Background: a robotic mower's nose rolls on two free-swivelling casters. This is the wheel body under the tyre.

Along the axle from the tread's middle, outward positive, in mm:
- Axle: a fixed 8 rod that ends at 11. Thrust washers face the wheel at −14.5 and 6.6; a circlip outside reaches 9.
- Bearings: two plain bushes, 10 outside, bodies 6.5 long, with flanges 15 × 1.
- Tyre: bore radius 26.4 to 26.7 from −11.5 to 11.5, stretched on from the back. It has a recess of radius 28.4 behind that and one of 32.7 in front.
- Snap cap: 47 across, crown at 15.5. Four feet, at radii of about 21.5 to 23 and midway between the hooks, rest at 6.5. Four hooks with outside radius 23 and barbs of 0.6 catch at 3.5; their tips reach 1.

It carries up to 40 N, rolls at 0.4 m/s, and lives in mud and wet grass. The maker needs 8,000 a year.

Here the cap decides the material. Its hooks need a groove inside the rim, and the simplest mould pulls that groove off the core by force. The undercut is 0.5 mm on a radius of 23.15 mm, a stretch of 2.2 %. The four ribs cross the groove and tie the rim to the hub, so they must give too: up to 0.5 mm on their 15.6 mm, or 3.2 %. Unfilled PA6 yields at about 4 % even when dry and cold, so it takes both; a glass-filled grade would be much stiffer and could crack. A 45° ramp helps the groove let go.

The hub runs from −13.5 to 5. With a bush flange at each end it leaves 0.6 mm of end play between the washers. The 40 N acts at 0, within the length of the outer bush, so the load doesn't overhang the pair. Their seat is cored, then drilled and reamed to 10 mm, because a drafted hole would tilt them.

The tyre's seat has a radius of about 27 mm. A bead of 28.2 mm at the back keeps the tyre on and is low enough to push it over; a flange of 32.5 mm stops it in front. The back wall is 3 mm, with four ribs between hub and rim.

The part in build123d (millimetres):

```python
"""Caster wheel. The groove for the cap's hooks has a ramp of 45 degrees, over which it strips off the core."""

import math
from build123d import *

SLIGHT = math.tan(math.radians(0.6))  # on ribs, bosses and bores
BUSH_OD = 10
BUSH_FLANGE = 15
RIM_WALL = 3
RIM_FLANGE = 2.5
CAP_PROUD = 2
CAP_SEAT_R = 24.3
CAP_LEG_R = 23
CAP_BARB = 0.6
CAP_PLAY = 0.15
CAP_FOOT = 9
CAP_CATCH = 12
CASTER_W = 28
CASTER_FACE_R, CASTER_RIM_R, CASTER_BOSS_END = 32.5, 27.3, 5
CASTER_BEAD_R, CASTER_BEAD_W = 28.2, 2  # keeps the tyre on
CASTER_BACK = 0.5 - CASTER_W / 2  # the hub's inner face, along the axle
UP = (Align.CENTER, Align.CENTER, Align.MIN)
CUT = Mode.SUBTRACT


def moved(corners, inset):
    """An outline with its sides moved inward, all alike or each by its own amount; the radii follow."""
    count = len(corners)
    insets = inset if isinstance(inset, list) else [inset] * count
    points = [Vector(u, v) for u, v, _ in corners]
    sense = math.copysign(1, sum(points[k - 1].cross(points[k]).Z for k in range(count)))
    result = []
    for k, (point, corner) in enumerate(zip(points, corners)):
        before, after = (point - points[k - 1]).normalized(), (points[(k + 1) % count] - point).normalized()
        turn = before.cross(after).Z
        point += (after * insets[k - 1] - before * insets[k]) * (sense / turn)
        shrink = math.copysign(1, turn * sense) * (insets[k - 1] + insets[k]) / 2
        result.append((point.X, point.Y, corner[2] and max(corner[2] - shrink, 1)))
    return result


def rounded(corners):
    """The face inside corners (u, v, radius)."""
    points, runs = [Vector(u, v) for u, v, _ in corners], []
    for k, (point, (_, _, radius)) in enumerate(zip(points, corners)):
        before, after = (point - points[k - 1]).normalized(), (points[(k + 1) % len(points)] - point).normalized()
        half = math.acos(before.dot(after)) / 2
        reach, bulge = radius * math.tan(half), radius * (1 / math.cos(half) - 1)
        runs.append((point - before * reach, point + (after - before).normalized() * bulge, point + after * reach))
    edges = []
    for k, run in enumerate(runs):
        edges.append(Edge.make_line(runs[k - 1][2], run[0]))
        if corners[k][2]:
            edges.append(Edge.make_three_point_arc(*run))
    return Face(Wire(edges))


def plan(corners, z, inset=0):
    """A level sketch of an outline at height z."""
    return rounded([(x, -ahead, r) for x, ahead, r in moved(corners, inset)]).moved(Pos(0, 0, z))


def section(points):
    """A sketch to revolve about z, from (radius, z) or (radius, z, corner radius)."""
    return Plane.XZ * rounded([(*p, 0)[:3] for p in points])


def posts(places, d, z0, z1, lean=SLIGHT, mode=Mode.ADD):
    """Round bosses or holes, d across at z0 and widening toward z1."""
    wide = d + 2 * abs(z1 - z0) * lean
    with Locations(*[(x, -ahead, min(z0, z1)) for x, ahead, *_ in places]):
        if lean:
            Cone(*((d / 2, wide / 2) if z0 < z1 else (wide / 2, d / 2)), abs(z1 - z0), align=UP, mode=mode)
        else:
            Cylinder(d / 2, abs(z1 - z0), align=UP, mode=mode)


def holes(places, d, z0, z1):
    posts(places, d, z0, z1, 0, CUT)


def box(x0, x1, rear, front):
    return [(x0, rear, 0), (x1, rear, 0), (x1, front, 0), (x0, front, 0)]


CASTER_CAP_Z = CASTER_W / 2 + CAP_PROUD - 0.5


def spokes(count, start, r0, r1, z0, z1, thick):
    """Radial ribs, thick at z0 and thinner toward z1."""
    rib = loft([plan(box(r0, r1, -thick / 2, thick / 2), z, abs(z - z0) * SLIGHT) for z in (z0, z1)], ruled=True, mode=Mode.PRIVATE)
    with PolarLocations(0, count, start):
        add(rib)


out, back, floor, groove = CASTER_W / 2, CASTER_BACK, CASTER_BACK + RIM_WALL, CAP_LEG_R + CAP_BARB + 0.05
seat, catch, bead, boss = CASTER_CAP_Z - CAP_FOOT, CASTER_CAP_Z - CAP_CATCH, CAP_LEG_R + CAP_PLAY, BUSH_FLANGE / 2
with BuildPart() as wheel:
    revolve(section([(0, back), (CASTER_BEAD_R - 0.6, back), (CASTER_BEAD_R, back + 0.6), (CASTER_BEAD_R, back + CASTER_BEAD_W), (CASTER_RIM_R - 0.3, back + CASTER_BEAD_W + 0.1),
                     (CASTER_RIM_R, out - RIM_FLANGE - 0.1), (CASTER_FACE_R, out - RIM_FLANGE), (CASTER_FACE_R - 0.1, out, 0.8),
                     (CAP_SEAT_R + 1, out), (CAP_SEAT_R + 0.1, out - 1), (CAP_SEAT_R, seat), (bead + 0.1, seat - 1), (bead, catch), (groove, catch + bead - groove),
                     (groove, catch - 1), (bead, catch - 2.2), (bead - 0.2, floor, 1.5), (boss + 0.3, floor), (boss, CASTER_BOSS_END), (0, CASTER_BOSS_END)]), Axis.Z)
    spokes(4, 45, boss - 1, CAP_SEAT_R + 1, floor - 1, CASTER_BOSS_END - 1, 2.2)
    spokes(4, 45, CAP_LEG_R - 5, CAP_SEAT_R + 1, floor - 1, seat, 2.4)
    # The reamed seat of the bushes
    holes([(0, 0)], BUSH_OD, back, CASTER_BOSS_END)

result = wheel.part
```
